The winding of a small stepper motor must be kept off the stator's steel, and its end turns kept out of the bore. This piece does both for the front half of the stack; another piece enters from the rear. One per motor, 100,000 a year.

Datum: the stack's front face on the axis.
- The stack is 23 mm long with eight poles. Stems are 3.2 mm wide, shoe backs lie 14.6 mm from the axis, and the slots end at an octagon 18.9 mm to its flats, with 0.25 mm corner radii.
- Each pole takes 80 wires of 0.312 mm, wound in place by a needle that needs 1.5 mm between neighbouring coils.
- In front, the end bell leaves an eight-sided room, 19.3 mm to the flats, with 1.5 mm corner radii, and narrowing 3.5° a side, 5.6 mm deep. Its hub fills the middle out to 13.7 mm.

The winding is estimated to reach 120 °C at full current in 50 °C air.

One moulding carries eight slot liners, a cap over each pole, eight cheeks and an outer crown, so a single push insulates half the stack.

The liners reach 11.25 mm in, just short of the middle, so two pieces never collide. Their wall is an even 0.68 mm and leans in by 0.5°. That gives 0.1 mm of play on entry and a snug fit when home. But if the needle's way into each slot narrowed with it, 1.5 mm at the stack's end would come down to 1.3 at the liner's tip, 0.2 less than the needle needs. A way cut wider at the stack's end would catch the mould under the cheeks, which must stay as wide as the coils. So the way leans out instead: it is 1.5 at the stack's end, flush with the cheeks, and 1.7 at the tip. The mould half on the liners' side forms it and draws freely. The rear piece has the same liners, so its designer is asked for the same way, 1.5 at the stack's end and 1.7 at the tip.

Caps 0.65 mm thick, with rounded edges, carry the wire over the pole ends. Cheeks 4.2 mm high hold the end turns back from the bore and leave the needle its 1.5 mm. The crown is 4.5 mm high and 0.75 thick at its foot, and stays inside the bell's room. At the top, sharp corners would clear the room's rounded ones by only 0.04 mm, which casting and moulding tolerances can use up. So the crown's outer corners are rounded to 1.5 mm too, which leaves 0.16 there; the flats clear by 0.13.

PA6 V0 fills such thin walls and is flame-retardant. It lasts only to about 100 °C, though, so the 120 °C case is missed. Lasting full current needs a heat-stabilised PA66 V0 grade.

The part in build123d (millimetres):

```python
"""Front insulator."""

import math
from build123d import *

SHEET = 0.5
STATOR_SHEETS = 46
STACK_L = STATOR_SHEETS * SHEET
BORE = 26
POLES = 8
POLE_STEP = 360 / POLES
YOKE_R = 18.9  # from the axis to the flats of the eight-sided opening
STEM_W = 3.2
SHOE_BACK = 14.6
SLOT_ROUND = 0.25
LINER_WALL, LINER_DRAFT = 0.68, 0.5  # an even wall that leans into the slot: 0.1 of play as it enters, snug when it is home
LINER_L, LINER_CORNER = STACK_L / 2 - 0.25, SLOT_ROUND + 0.15
NEEDLE_GAP = 1.5  # between two cheeks, and between two full coils
CAP_H, CAP_ROUND = 0.65, 0.5  # over the end of each pole
CHEEK_T, CHEEK_H, CHEEK_CORNER = 0.8, 4.2, 1.5  # as wide as the coil, which it keeps out of the bore
CROWN_T, CROWN_H, CROWN_CORNER = 0.75, 4.5, 1.5  # rounded outside, to clear the corners of the bell's room


def polar(radius, angle):
    return radius * math.cos(math.radians(angle)), radius * math.sin(math.radians(angle))


def slope(angle):
    return math.tan(math.radians(angle))


def octagon(flat_r, corner_r=0):
    with BuildSketch() as shape:
        RegularPolygon(flat_r, POLES, major_radius=False, rotation=POLE_STEP / 2)
        if corner_r:
            fillet(shape.vertices(), corner_r)
    return shape.sketch


def across_slot(points):
    """One side of a winding slot, beside the pole on +x, and its mirror image beside the next pole."""
    cos, sin = polar(1, POLE_STEP)
    return [*points, *((x * cos + y * sin, x * sin - y * cos) for x, y in reversed(points))]


def slot_side(inset, shoe_w):
    """From the shoe's back along the stem to the corner of the yoke, inset from the steel."""
    back, stem, yoke = SHOE_BACK + inset, STEM_W / 2 + inset, YOKE_R - inset
    side = across_slot([(back, shoe_w / 2), (back, stem), (yoke, stem)])
    return [*side[:3], (yoke, yoke * slope(POLE_STEP / 2)), *side[3:]]


def cheek_w(back):
    """So far from the axis, a cheek this wide leaves the needle its gap."""
    return 2 * back * slope(POLE_STEP / 2) - NEEDLE_GAP / math.cos(math.radians(POLE_STEP / 2))


def pole_crown():
    """The cap over the end of the pole on +x, and the cheek behind its shoe."""
    back = SHOE_BACK + LINER_WALL
    side = [(x, cheek_w(x) / 2) for x in (back, back - CHEEK_T)]
    with BuildPart() as crown:
        with BuildSketch():
            Polygon(*side, *[(x, -y) for x, y in reversed(side)], align=None)
        extrude(amount=CHEEK_H, taper=LINER_DRAFT)
        chamfer(crown.edges().group_by(Axis.Z)[-1].sort_by(SortBy.LENGTH)[:2], CHEEK_CORNER)
        with BuildSketch(Plane.YZ.offset(back - CHEEK_T / 2)) as cap:
            Rectangle(STEM_W + 2 * LINER_WALL, CAP_H, align=(Align.CENTER, Align.MIN))
            fillet(cap.vertices().group_by(Axis.Y)[-1], CAP_ROUND)
        extrude(amount=YOKE_R - back)
    return crown.part


def slot_prism(inset, corner_r=0):
    """One slot, inset from the steel, narrowing from the stack's end to its middle."""
    with BuildPart() as prism:
        with BuildSketch() as slot:
            Polygon(*slot_side(inset, cheek_w(SHOE_BACK + inset) + NEEDLE_GAP / 2), align=None)
            if corner_r:
                fillet(slot.vertices().sort_by_distance((*polar(SHOE_BACK, POLE_STEP / 2), 0))[2:], corner_r)
        extrude(amount=-LINER_L, taper=LINER_DRAFT)
    return prism.part


def slot_room():
    """What the liner leaves of one slot, with the needle's way in from the bore."""
    with BuildPart() as room:
        with BuildSketch():
            with PolarLocations(BORE / 2, 1, start_angle=POLE_STEP / 2):
                Rectangle(YOKE_R - BORE / 2, NEEDLE_GAP, align=(Align.MIN, Align.CENTER))
        extrude(amount=-LINER_L, taper=-LINER_DRAFT)  # widens to 1.7 at the tip, and draws that way
        add(slot_prism(LINER_WALL))
    return room.part


with BuildPart() as liner:
    add(slot_prism(0, LINER_CORNER))
    add(slot_room(), mode=Mode.SUBTRACT)
with BuildPart() as insulator:
    extrude(octagon(YOKE_R - LINER_WALL + CROWN_T, CROWN_CORNER), amount=CROWN_H, taper=LINER_DRAFT)
    extrude(octagon(YOKE_R - LINER_WALL), amount=CROWN_H, taper=-LINER_DRAFT, mode=Mode.SUBTRACT)
    with PolarLocations(0, POLES):
        add(pole_crown())
        add(liner.part)

result = insulator.part
```
